Above the pump's oiled ball bearing, a ring of felt takes up the oil that the shaft throws off. Please design the part that holds this felt and keeps the oil away from the motor above.

Heights are from a ledge in the aluminium base.

- Base: a 44 mm bore surrounds the ledge, 2.5 mm deep. Inside the ledge, the bearing holder fills a 32 mm bore and ends at 2 mm.
- Felt: 40.5 mm outside, 18 mm inside, 4 mm thick, lying on the holder.
- Three wick rods, 2.5 mm thick on a 37 mm circle, touch the felt from below.
- Shaft: lowered in from above afterwards. It is 12 mm thick up to 9.5 mm, then 14 mm, and turns at 49,200 rpm. Its drip groove lies at 3 to 4.6 mm.
- Motor: begins at 10.5 mm.

Expect oil, backing vacuum and about 60 °C. We build 1,500 pumps a year, with one of these in each.

The felt needs a wall round it and a roof over it, so this is an upside-down cup, turned from aluminium 6061-T6.

Its outside is 44.08 mm, a 0.08 mm press fit in the base's bore, so it needs no screws beside the spinning shaft. Base and cup are both aluminium, so warming doesn't loosen the fit. The rim stands on the ledge, which sets the height.

The 40 mm bore squeezes the felt by 0.5 mm and holds it. It also clears the wick rods, which reach 37 + 2.5 = 39.5 mm across.

The roof starts at 6 mm, where the felt ends (2 + 4), so the drip groove throws its oil straight into felt. The roof is 1.5 mm thick. Its 13 mm hole leaves 0.5 mm round the 12 mm shaft, and the thicker part of the shaft begins 2 mm above it.

The finished cup is cleaned for vacuum.

The model, in build123d:

```python
"""Oil catcher."""

from build123d import *

HOLDER_Z = 24
SHRINK = 0.08
HOLDER_H = 12.5
CUP_BORE = 40
FELT_T = 4
CATCHER_D, CATCHER_Z, CATCHER_ROOF, CATCHER_HOLE = 44, 34.5, 1.5, 13  # its felt takes up the oil above the bearing


def section(*points):
    """Half the section of a round piece: (r, z), (r, z, chamfer) or (r, z, -fillet)."""
    with BuildSketch() as half:
        Polygon(*[p[:2] for p in points], align=None)
        for r, z, size in (p for p in points if len(p) > 2):
            (chamfer if size > 0 else fillet)(half.vertices().sort_by_distance((r, z, 0))[0], abs(size))
    return Plane.XZ * half.face()


rim, roof = (CATCHER_D + SHRINK) / 2, HOLDER_Z + HOLDER_H + FELT_T - CATCHER_Z
with BuildPart() as catcher:
    revolve(section((CUP_BORE / 2, 0, 0.3), (rim, 0, 0.3), (rim, roof + CATCHER_ROOF, 0.3), (CATCHER_HOLE / 2, roof + CATCHER_ROOF), (CATCHER_HOLE / 2, roof), (CUP_BORE / 2, roof)), Axis.Z)

result = catcher.part
```
